- Holds the two lenses and the iris that light living cells from above in a microscope.
- Heights in mm from the lower lens's flat underside, on the optical axis. Cells lie at -74; nothing may hang below -5.
- Lenses: 46 mm across, the pair with its spacer 18.5 high. They must pass a cone of aperture 0.25 to a field of 1.1 mm radius.
- Iris: 50 mm across, 8 high, its underside at +31. A lever 4.5 mm thick points forward at +35 and swings 45° each way.
- Mount above, at +47.5: 75.5 mm across. Four M3 screws at (±14, ±27) reach 5 mm down.
- A phase slider 30 mm wide runs left and right on this part's top.
- It is taken off by hand for tall flasks and wiped with 70% ethanol.
- One fitter assembles 400 a year, so the optics should find their own places.

All the optics share one axis, so the body is turned and its seats are bored from the top. The lenses, the spacer and then the iris drop in from that side.

- **Lower opening:** 42 mm. At aperture 0.25 the steepest rays start 19.1 mm off axis (74 × 0.258). The field adds 1.1 mm, so 20.2 mm fits within the 21 mm radius.
- **Seats:** the lower lens rests on a 2 mm wide shoulder in a 46.1 mm bore. Higher up, the bore steps out to 50.1 mm to seat the iris.
- **Lever slot:** 62 x 6 mm, cut straight through the front. At 45° the lever's edge is about 27.8 mm to the side where it leaves the body, inside the slot's 31 mm. Three marks above the slot show iris settings.
- **Threads:** M3, 6 mm deep. The slot passes 9.5 mm below the top, so the front holes can't go much deeper.
- **Outside:** it widens to 75.5 mm and meets the mount flush.

6061 keeps the hanging weight low and takes black anodising.

CAD program (FreeCAD, mm):

```python
"""Condenser. Heights here start at its underside, 3 mm below the lower lens's flat underside; the front is -y."""

import math
import FreeCAD as App
import Part
from FreeCAD import Vector

PITCH = {2.5: 0.45, 3: 0.5, 4: 0.7, 5: 0.8, 6: 1}
M3_SHORT = 6


def pairs(*places):
    return [(side * x, *rest) for x, *rest in places for side in (-1, 1)]


def polar(r, angle):
    return r * math.cos(math.radians(angle)), r * math.sin(math.radians(angle))


LENS_Z = 3
CONDENSER_H = 50.5
CONDENSER_HOLES = pairs((14, -27), (14, 27))
IRIS_D, IRIS_Z, LEVER_Z, SLOT_L, SLOT_W, SLOT_FLOOR = 50, 34, 38, 62, 6, -14
IRIS_TICKS, IRIS_TICK_L = [(*polar(37.15, a), 44.5) for a in (225, 241, 278)], 3
UP, OUTWARD = Vector(0, 0, 1), Vector(*polar(1, 250), 0)
IRIS_SCALE = App.Rotation(UP, OUTWARD.cross(UP), OUTWARD, "ZXY")
CONDENSER = ([(68.5, 0), (70.5, 1), (75.5, CONDENSER_H)], [(42, 0), (42, LENS_Z), (46.1, LENS_Z), (46.1, IRIS_Z), (IRIS_D + 0.1, IRIS_Z), (IRIS_D + 0.1, CONDENSER_H)])


def turned(outside, bore=()):
    """A round piece. A bore that ends on diameter 0 is blind."""
    first, last = outside[0][1], outside[-1][1]
    inside = [*bore, (0, last)] if bore and bore[-1][0] == 0 else bore or [(0, first), (0, last)]
    points = [Vector(d / 2, 0, z) for d, z in dict.fromkeys([*outside, *inside[::-1]])]
    profile = Part.Face(Part.makePolygon([*points, points[0]]))
    return profile.revolve(Vector(0, 0, 0), Vector(0, 0, 1), 360)


def drilled(d, depth, tap=0, tapped=0):
    """A hole down from z = 0, with the drill's point, tapped to a depth if tap is given."""
    mouth = [(tap, -tapped), (tap, 0)] if tap else []
    return turned([(0, -depth - 0.3 * d), (d, -depth), (d, -tapped), *mouth])


def tapped(d, depth):
    return drilled(d - PITCH[d], depth + 3 * PITCH[d], d, depth)


def vee(length, depth):
    """What a 90 degree cutter sweeps as its point runs along x."""
    x = length / 2
    point = Vector(-x, 0, 0)
    profile = Part.makePolygon([point, Vector(-x, depth, depth), Vector(-x, -depth, depth), point])
    groove = Part.Face(profile).extrude(Vector(length, 0, 0))
    ends = []
    for end, angle in ((-x, 90), (x, -90)):
        # half a cone, facing away from the groove
        cone = Part.makeCone(0, depth, depth, Vector(end, 0, 0), Vector(0, 0, 1), 180)
        cone.rotate(Vector(end, 0, 0), Vector(0, 0, 1), angle)
        ends.append(cone)
    return groove.multiFuse(ends).removeSplitter()


def slot(length, width, depth):
    """A round-ended slot along x, cut from y = 0 towards -y."""
    r = width / 2
    x = length / 2 - r
    outline = Part.Wire([
        Part.LineSegment(Vector(-x, 0, -r), Vector(x, 0, -r)).toShape(),
        Part.Arc(Vector(x, 0, -r), Vector(x + r, 0, 0), Vector(x, 0, r)).toShape(),
        Part.LineSegment(Vector(x, 0, r), Vector(-x, 0, r)).toShape(),
        Part.Arc(Vector(-x, 0, r), Vector(-x - r, 0, 0), Vector(-x, 0, -r)).toShape(),
    ])
    return Part.Face(outline).extrude(Vector(0, -depth, 0))


condenser = turned(*CONDENSER)
for x, y in CONDENSER_HOLES:
    condenser = condenser.cut(tapped(3, M3_SHORT).translated(Vector(x, y, CONDENSER_H)))
condenser = condenser.cut(slot(SLOT_L, SLOT_W, 30).translated(Vector(0, SLOT_FLOOR, LEVER_Z)))
for tick in IRIS_TICKS:
    place = App.Placement(Vector(*tick), IRIS_SCALE)
    condenser = condenser.cut(vee(IRIS_TICK_L, 1.5).transformed(place.toMatrix()))

result = condenser.removeSplitter()
Part.show(result)
```
